Cools an 8 W controller chip on a server card. Heights are in mm from the sink's underside, positions from the chip's centre.

- The chip's lid is 21 square and lies under a soft pad that costs 3 K.
- Air of up to 55 °C passes at 1 m/s, mostly along y but aslant in some servers. The chip must stay under 110 °C.
- Two push pins, 2.8 in diameter, hold the sink to the board at (-15.95, -15.95) and (15.95, 15.95). The undersides of their heads stand at 10.2.
- Round each pin sits a spring of 4.3 outside diameter. It must press on the sink with 7 N, which it does at a length of 7.7.
- Nothing may rise above 11.9. The board allows 50 across x.
- 100,000 a year.

Air may arrive aslant, so the sink has pins and not plain fins. Aluminium 6063 is extruded with 15 fins along y, sawn to length, drilled and cross-cut, then anodised black.

The base is 2.5 mm thick: pin head at 10.2 less spring at 7.7. The whole is 41.8 x 41.9 mm and 11 mm high. Fins 1.2 mm thick at 2.9 mm pitch, crossed by 1.6 mm cuts, leave pins of 1.2 x 1.3 mm.

Each push pin stands where two gaps cross. A 6.5 mm clearance there removes four pins whole and leaves the others untouched, with room for the spring. The holes are 3 mm.

The 217 pins left have 217 x 5.0 x 8.5 = 9,200 mm² of side, about 110 cm² with the base. Shedding 8 W at 52 K then takes 8 / (0.011 x 52) = 14 W/m²K. I expect that at 1 m/s; a test in a server must confirm it.

CAD program (FreeCAD, mm):

```python
"""Heat sink."""

import FreeCAD as App
import Part
from FreeCAD import Vector

FINS, FIN_PITCH, FIN_T, CROSS_CUT, ROOT_R = 15, 2.9, 1.2, 1.6, 0.4
SINK_BASE, SINK_H, SPRING_ROOM_D = 2.5, 11, 6.5
SINK_W, SINK_L = (FINS - 1) * FIN_PITCH + FIN_T, FINS * FIN_PITCH - CROSS_CUT
PIN_PLACES = [(side * 5.5 * FIN_PITCH, side * 5.5 * FIN_PITCH) for side in (-1, 1)]
PIN_HOLE_D = 3


def sink_section():
    """The extruded profile, across (x) and up (z)."""
    corners = [(SINK_W / 2, 0), (-SINK_W / 2, 0)]
    for k in range(FINS):
        x = k * FIN_PITCH - SINK_W / 2
        corners += [(x, SINK_H), (x + FIN_T, SINK_H), (x + FIN_T, SINK_BASE), (x + FIN_PITCH, SINK_BASE)]
    return corners[:-2]


points = [Vector(x, -SINK_L / 2, z) for x, z in sink_section()]
sink = Part.Face(Part.makePolygon(points + points[:1])).extrude(Vector(0, SINK_L, 0))
roots = [
    e for e in sink.Edges
    if abs(e.CenterOfMass.y) < 1 and abs(e.CenterOfMass.z - SINK_BASE) < 0.1
]
sink = sink.makeFillet(ROOT_R, roots)

cross_cuts = []
for k in range(FINS - 1):
    y = (k - (FINS - 2) / 2) * FIN_PITCH
    cross_cuts.append(
        Part.makeBox(SINK_W, CROSS_CUT, SINK_H, Vector(-SINK_W / 2, y - CROSS_CUT / 2, SINK_BASE))
    )
sink = sink.cut(cross_cuts).removeSplitter()

spring_rooms = [Part.makeCylinder(SPRING_ROOM_D / 2, SINK_H, Vector(x, y, SINK_BASE)) for x, y in PIN_PLACES]
sink = sink.cut(spring_rooms).removeSplitter()

pin_holes = [Part.makeCylinder(PIN_HOLE_D / 2, SINK_H, Vector(x, y, 0)) for x, y in PIN_PLACES]
sink = sink.cut(pin_holes).removeSplitter()

result = sink
Part.show(result)
```
